- We need the front of a bench-top chiller: it carries the controls and fill tube and lets in the condenser's air.
- Datum: bench level, cabinet's centre line, front face; positions are (x, height) in mm.
- Cabinet top rests at height 618.8. Side panels: inner faces x ±111.8, M4 at height 321, 13 behind the face. Deck: M4 at height 307, also 13 behind, as is an M4 earth point on the left at height 355.
- Base underside at height 17.2. Below it, 25 mm feet with M4 screws at x ±96, 21 behind the face, 80 N each.
- Keypad film 101.5 × 125 at (-26.5, 461); its backing plate takes M3 at x -85 and 32, heights 376 and 514.
- Snap-in switch, 27 × 33 opening, at (-64, 317).
- Fill elbow M14 at (70, 310); tube clips M3 at (70, 372) and (70, 560); level range 422 to 443.
- Four cover pins, 7.1 mm shank, x 43 and 97, heights 275 and 580. The tube cover hangs before the panel from x 27.5 to 112.5, from height 227 up.
- Condenser: x -84 to 75, heights 24 to 282, 12 behind the face.
- A 12 mm finger must stay out.
- 1,500 a year.

One sheet has to hold the controls, stand on the feet and pass air without letting a finger in. It is 1.2 mm DC01, turret-punched, bent and powder-coated; the repeated louvres suit a standard punch. The left flange's inner face is masked from the coat round the earth point, because the earth lug needs bare steel.

- **Louvres.** 48 openings of 49 × 11 mm give 259 cm² at the face, but the air has less: each blade leaves 5.2 mm to the opening's upper edge and a small gap at either end, and the tube cover hangs before two openings. Reckon the fan's pressure loss on 135 cm². At 11 mm high they stop a 12 mm finger. Each blade rises inward from its lower edge, so a drip runs back out, and its tip stays 4.6 mm off the fins.
- **Flanges.** The foot flange is 36 mm deep, because the feet reach 33.5 mm behind the face. Side flanges of 24 mm take the side panels and deck. A 12 mm flange seats the top.
- **Keypad window.** 102.5 × 126 mm leaves 0.5 mm round the film.
- **Level marks.** Five lines, 0.2 mm deep, are sunk into the steel so that wiping can't remove them.
- **Pin holes.** At 7.2 mm they locate the cover pins closely.

The model, in FreeCAD:

```python
"""Front panel. Here y is the height and +z points out of the front; the front face lies at z = T."""

import FreeCAD as App
import Part
from FreeCAD import Vector
import math

HALF, HEIGHT, FOOT = 113, 620, 16
T = 1.2
OUT = HALF - T  # face of the flanges under the side panels
SIDE_FLANGE = 24
TOP_FLANGE = 12
FOOT_FLANGE = 36
BASE_Z = FOOT + T
CLEAR4 = 4.5
CLINCH3 = 4.2
CLINCH4 = 5.4
EDGE_Y, MID_SCREW_Z = 13, 321
FOOT_X, FOOT_Y = 96, 21
LOUVRES, LOUVRE_W, LOUVRE_H, LOUVRE_RISE = ((0, 146.5), (58, 13.8), (3, 16)), 49, 11, 35
DECK_STUD_Z = 307
KEYPAD = (-26.5, 461)
KEYPAD_SIZE = (102.5, 126)
KEYPAD_R = 6
MARK_DEPTH = 0.2
ROCKER = (-64, 317)
ROCKER_HOLE = (27, 33)
KEYPAD_STUDS = [(KEYPAD[0] + s * 58.5, z) for s in (-1, 1) for z in (376, 514)]
TUBE_X = 70
CLIP_Z = (372, 560)
ELBOW_D = 14
LEVEL_MIN, LEVEL_MAX, LEVEL_MARK = 422, 443, (7, 1.2)
LEVELS = [(TUBE_X + 5, LEVEL_MIN + k * (LEVEL_MAX - LEVEL_MIN) / 4) for k in range(5)]
PIN_X = 27
PIN_Z = (275, 580)
PIN_SEAT = 7.2
COVER_PINS = [(TUBE_X + s * PIN_X, z) for s in (-1, 1) for z in PIN_Z]
DRAIN_Z = 310
X, Y, Z = Vector(1, 0, 0), Vector(0, 1, 0), Vector(0, 0, 1)
EARTH_Z = 355


def block(size, z0, z1, place=(0, 0), r=0):
    corner = Vector(place[0] - size[0] / 2, place[1] - size[1] / 2, z0)
    box = Part.makeBox(size[0], size[1], z1 - z0, corner)
    if r:
        upright = [e for e in box.Edges if e.BoundBox.XLength < 0.01 and e.BoundBox.YLength < 0.01]
        box = box.makeFillet(r, upright)
    return box


def holes(d, places, t=3):
    return [Part.makeCylinder(d / 2, t, Vector(x, y, 0)) for x, y in places]


def cross_hole(d, y, z, x0=-HALF, x1=HALF):
    """Hole along x, at (y, z)."""
    return Part.makeCylinder(d / 2, x1 - x0, Vector(x0, y, z), X)


def grid(middle, pitch, count):
    return [Vector(middle[0] + (i - (count[0] - 1) / 2) * pitch[0],
                   middle[1] + (j - (count[1] - 1) / 2) * pitch[1], 0)
            for i in range(count[0]) for j in range(count[1])]


def flange(start, end, t, height):
    """Bends a flange down from a sheet that lies left of the edge; inside radius t."""
    start, end = Vector(*start), Vector(*end)
    edge = end - start
    out = edge.cross(Z).normalize()

    def at(u, z):
        return start + out * u + Z * z

    c = math.sqrt(0.5)
    section = Part.Wire([
        Part.Arc(at(0, t), at(2 * t * c, 2 * t * c - t), at(2 * t, -t)).toShape(),
        Part.makeLine(at(2 * t, -t), at(2 * t, t - height)),
        Part.makeLine(at(2 * t, t - height), at(t, t - height)),
        Part.makeLine(at(t, t - height), at(t, -t)),
        Part.Arc(at(t, -t), at(t * c, t * c - t), at(0, 0)).toShape(),
        Part.makeLine(at(0, 0), at(0, t)),
    ])
    return Part.Face(section).extrude(edge)


# A sheet with flanges and open corners
x, y0, y1 = OUT - 2 * T, FOOT + 2 * T, HEIGHT - T - 2 * T
sheet = block((2 * x, y1 - y0), 0, T, (0, (y0 + y1) / 2))
part = sheet.multiFuse([
    flange((x, y0), (x, y1), T, SIDE_FLANGE),
    flange((-x, y1), (-x, y0), T, SIDE_FLANGE),
    flange((-x, y0), (x, y0), T, FOOT_FLANGE),
    flange((x, y1), (-x, y1), T, TOP_FLANGE),
]).removeSplitter()

cuts = [block(KEYPAD_SIZE, 0, T, KEYPAD, KEYPAD_R), block(ROCKER_HOLE, 0, T, ROCKER)]
cuts += holes(ELBOW_D + 0.5, [(TUBE_X, DRAIN_Z)])
cuts += [block(LEVEL_MARK, T - MARK_DEPTH, T, p) for p in LEVELS]
cuts += holes(3, KEYPAD_STUDS)
cuts += holes(PIN_SEAT, COVER_PINS)
cuts += holes(CLINCH3, [(TUBE_X, z) for z in CLIP_Z])
cuts.append(cross_hole(CLINCH4, MID_SCREW_Z, T - EDGE_Y))
cuts.append(cross_hole(4, DECK_STUD_Z, T - EDGE_Y))
cuts.append(cross_hole(4, EARTH_Z, T - EDGE_Y, x1=0))
cuts += [Part.makeCylinder(CLEAR4 / 2, 3, Vector(s * FOOT_X, BASE_Z, T - FOOT_Y), Y * -1) for s in (-1, 1)]
cuts += [block((LOUVRE_W, LOUVRE_H), 0, T, (p.x, p.y)) for p in grid(*LOUVRES)]
part = part.cut(cuts)

louvre = Part.makeBox(LOUVRE_W, LOUVRE_H, T, Vector(-LOUVRE_W / 2, 0, -T / 2))
louvre.rotate(Vector(0, 0, 0), X, -LOUVRE_RISE)
louvre.translate(Vector(0, -LOUVRE_H / 2, T / 2))
part = part.multiFuse([louvre.translated(p) for p in grid(*LOUVRES)])

result = part.removeSplitter()
Part.show(result)
```
